One visible screw holds two plastic arm halves on a plastic stem. Users loosen and retighten it by hand to reset the arm. Heights count from the front face of the brass insert in the stem.

- Insert: M2 x 0.4 thread, 5 mm long; behind it the stem has a clear bore 2.4 mm across.
- Arm: 2.8 mm hole; the head's seat is at 4.8 mm; the counterbore is 4.3 across and opens at 6.5 mm.
- Key: 1.5 mm hexagon.
- Hand tightening, about 0.15 N m, must neither crush the plastic nor pull the insert out.
- Backed off by 4 mm, it must still hang in the thread.
- It takes none of the arm's torque.
- Indoor use, handled; 100,000 a year.

An ordinary screw would put its whole preload through the plastic arms and pull on the insert. A shoulder screw clamps against the insert's own face instead.

The shank is 2.7 mm across and 4.78 long, against 4.8 from insert to seat. It bottoms once the arms are squeezed by 0.02 mm, and any further preload stays in metal. The plastic round the insert still takes the tightening torque. At 0.15 N m the preload is about 0.15 / (0.2 x 0.002) = 375 N. That is 212 MPa of tension in the 1.5 mm relief behind the thread, the thinnest section. The relief lets the shoulder seat squarely.

The threaded end is 5.2 mm long, so 1.2 mm is still in the insert after ten turns out.

The domed head, 3.8 across and 1.5 high, sits 0.2 mm below the arm's face. Its hexagon is 1 mm deep.

At 100,000 a year, cold heading with a rolled thread wastes little wire. Stainless steel 304 needs no plating where fingers touch it.

The model, in CadQuery:

```python
"""Arm screw. A shoulder screw: it tightens on the brass insert, so that no hand on the key can crush the arms or jack the insert out."""

import math

import cadquery as cq

DEPTH = 35
STEM_OUT = 8.3
ARM_T = 5
HEAD_BORE_H = 1.7
HEAD_D, HEAD_H, HEAD_RIM_H, HEAD_CROWN_D, HEX_KEY, HEX_H = 3.8, 1.5, 1, 2.2, 1.5, 1  # the arm screw's domed head, for a 1.5 mm key
SHANK_D = 2.7
ARM_SQUEEZE = 0.02
THREAD_D, THREAD_L, SCREW_PITCH, RELIEF_D, RELIEF_L = 2, 5.2, 0.4, 1.5, 0.6  # M2
STEM_SPLINE_L = 1.4
ARM_Z = DEPTH / 2 + STEM_OUT
HEAD_Z = ARM_T - HEAD_BORE_H
END_PLAY = 0.1
INSERT_Z = ARM_Z - STEM_SPLINE_L - END_PLAY
SHANK_L = ARM_Z + HEAD_Z - INSERT_Z - ARM_SQUEEZE


def screw_profile(shank, tip_chamfer):
    """The arm screw from its tip round to its head's rim, with this diameter for the thread; z = 0 is under the head."""
    tip = -SHANK_L - THREAD_L
    return [(0, tip), (shank / 2 - tip_chamfer, tip), (shank / 2, tip + tip_chamfer), (shank / 2, -SHANK_L), (SHANK_D / 2, -SHANK_L),
            (SHANK_D / 2, 0), (HEAD_D / 2, 0), (HEAD_D / 2, HEAD_RIM_H)]


def head_dome():
    return cq.Edge.makeTangentArc(
        cq.Vector(HEAD_CROWN_D / 2, HEAD_H, 0), cq.Vector(4, -1, 0), cq.Vector(HEAD_D / 2, HEAD_RIM_H, 0)
    )


profile = cq.Workplane("XZ").moveTo(HEAD_CROWN_D / 2, HEAD_H).lineTo(0, HEAD_H)
for x, z in screw_profile(THREAD_D, SCREW_PITCH / 2):
    profile = profile.lineTo(x, z)
dome_middle = head_dome().positionAt(0.5)
screw = (
    profile.threePointArc((dome_middle.x, dome_middle.y), (HEAD_CROWN_D / 2, HEAD_H))
    .close()
    .revolve(360, (0, 0, 0), (0, 1, 0))
)

relief = (
    cq.Workplane("XY", origin=(0, 0, -SHANK_L))
    .circle(THREAD_D)
    .circle(RELIEF_D / 2)
    .extrude(-RELIEF_L)
)
hex_socket = (
    cq.Workplane("XY", origin=(0, 0, HEAD_H))
    .polygon(6, HEX_KEY / math.cos(math.pi / 6))
    .extrude(-HEX_H)
)

result = screw.cut(relief).cut(hex_socket)
```
